Background: in a jack's pump, a swinging yoke pushes a plunger through one cross pin.

- Yoke: two 3 mm cheeks of structural steel, 18.6 mm over their outsides and 12.6 mm apart inside, with 8.2 mm holes.
- Plunger: 12 mm across, between the cheeks, also with an 8.2 mm hole.
- Force: up to 8.6 kN from cheeks to plunger, on every down stroke.
- The yoke turns 53 degrees on the pin, which is greased.
- Beside the cheeks there is free room for 12 mm round the pin's axis.
- It must not work its way out, and a repairer must be able to remove it with hand tools.
- Rain and salt. 20,000 a year.

Bending decides the material. The cheeks push 15.6 mm apart, centre to centre, and the plunger spreads its load over 12 mm, so the moment is 4.3 kN × 4.8 mm = 20.6 Nm. In an 8 mm pin that is 410 MPa, too much for soft steel. I use 23MnB4, which cold heads well and is then hardened to class 10.9, and blacken it.

An 11.5 mm head, 2.5 mm high, stops one side. The other takes a split pin, which a repairer can pull with pliers. Its 2 mm hole lies 19.8 mm under the head, so the hole begins 0.2 mm clear of the cheek and the yoke isn't pinched. Another 3.5 mm of shank beyond the hole's centre keeps metal round it. The shank is 23.3 mm long in all, and its end is chamfered to find the three holes.

CAD program (CadQuery, mm):

```python
"""Plunger pin."""

import cadquery as cq

PIN_D = 8
PIN_HEAD = 11.5
PIN_HEAD_H = 2.5
COTTER_D = 2
PIN_END = 3.5
PLATE_T, PLAY = 3, 0.2
YOKE_GAP = 12.6
YOKE_W = YOKE_GAP + 2 * PLATE_T
PLUNGER_PIN_L = YOKE_W + PLAY + COTTER_D / 2 + PIN_END


def make_headed(d, length, head, height):
    """A cold-headed blank: head above z = 0, shank below."""
    shank = cq.Workplane("XY").circle(d / 2).extrude(-length)
    return (
        cq.Workplane("XY")
        .circle(head / 2)
        .extrude(height)
        .faces(">Z")
        .edges()
        .fillet(height / 3)
        .union(shank)
    )


def make_pin_blank(length):
    return make_headed(PIN_D, length, PIN_HEAD, PIN_HEAD_H).faces("<Z").edges().chamfer(0.5)


length = PLUNGER_PIN_L

cotter_hole = (
    cq.Workplane("XZ", origin=(0, 0, PIN_END - length))
    .circle(COTTER_D / 2)
    .extrude(PIN_HEAD / 2, both=True)
)

result = make_pin_blank(length).cut(cotter_hole)
```
